Needed: a stand that holds a stepper motor in line with a short shaft and leaves room for the coupling. Distances run backward from the face of the bearing housing it stands on.

- Housing: 42 mm square, 33.94 mm pilot standing 2 mm proud, 3.4 mm holes on a 31 mm square.
- Shaft: 5 mm, ends at 10 mm.
- Coupling: 16 mm across, from 3.5 to 23.5 mm. Its two M3 set screws, at 6.5 and 20.5 mm, are tightened from above with everything assembled.
- Motor: NEMA 17, pilot 22 +0/-0.05 and 2 mm long, M3 threads on a 31 mm square, shaft 24 mm long. Keep about 6 mm between the shaft ends.
- A 58 mm tube runs parallel, 51 mm below the shaft's axis.
- Motor: 0.2 kg, 0.147 N·m. 200 a year.

The length follows from the shafts: 10 + 6 + 24 = 40 mm. A 42 mm square section matches motor and housing and leaves 1 mm to the tube below.

I mill it from aluminium 6061-T6. Outside, both bores and the screw holes come from one set-up, so the motor's pilot lines up with the housing's. The main bore is 34 mm and 36 mm deep, and takes the housing's pilot at its mouth. The last 4 mm form a web with a 22.05 mm seat for the motor.

Four 3.6 mm holes run the whole length, so long M3 screws can clamp housing, stand and motor together. About 3 mm of metal stays between hole and bore, plenty for 0.147 N·m.

A window on top, 21 x 10.5 mm, spans 2.5 to 23.5 mm and reaches both coupling screws.

The model, in CadQuery:

```python
"""Motor stand. z runs backward from the bearing housing's face at z = 0; the top is +y."""

import cadquery as cq

EDGE = 0.3
MOTOR_S = 42
MOTOR_PITCH = 31
MOTOR_PILOT = 22
STAND_L = 40
STAND_CORNER = 3
STAND_HOLE = 3.6
STAND_BORE = 34
STAND_WEB = 4
WINDOW_L, WINDOW_W, WINDOW_Z = 21, 10.5, 13
STAND_PILOT = MOTOR_PILOT + 0.05  # takes the NEMA 17 pilot, 22 +0/-0.05, after anodising

# Half section of the stepped bore, each outer corner broken
bore = (
    cq.Workplane("XZ")
    .polyline([
        (0, 0),
        (STAND_BORE / 2 + EDGE, 0),
        (STAND_BORE / 2, EDGE),
        (STAND_BORE / 2, STAND_L - STAND_WEB),
        (STAND_PILOT / 2 + EDGE, STAND_L - STAND_WEB),
        (STAND_PILOT / 2, STAND_L - STAND_WEB + EDGE),
        (STAND_PILOT / 2, STAND_L - EDGE),
        (STAND_PILOT / 2 + EDGE, STAND_L),
        (0, STAND_L),
    ])
    .close()
    .revolve(360, (0, 0, 0), (0, 1, 0))
)

# reaches the coupling's screws
window = (
    cq.Workplane("XZ", origin=(0, 0, WINDOW_Z))
    .slot2D(WINDOW_L, WINDOW_W, 90)
    .extrude(-MOTOR_S / 2)
)

stand = (
    cq.Workplane("XY")
    .box(MOTOR_S, MOTOR_S, STAND_L, centered=(True, True, False))
    .edges("|Z")
    .fillet(STAND_CORNER)
    .faces(">Z")
    .workplane(origin=(0, 0, 0))
    .rarray(MOTOR_PITCH, MOTOR_PITCH, 2, 2)
    .hole(STAND_HOLE)
    .cut(bore)
    .cut(window)
)

result = stand
```
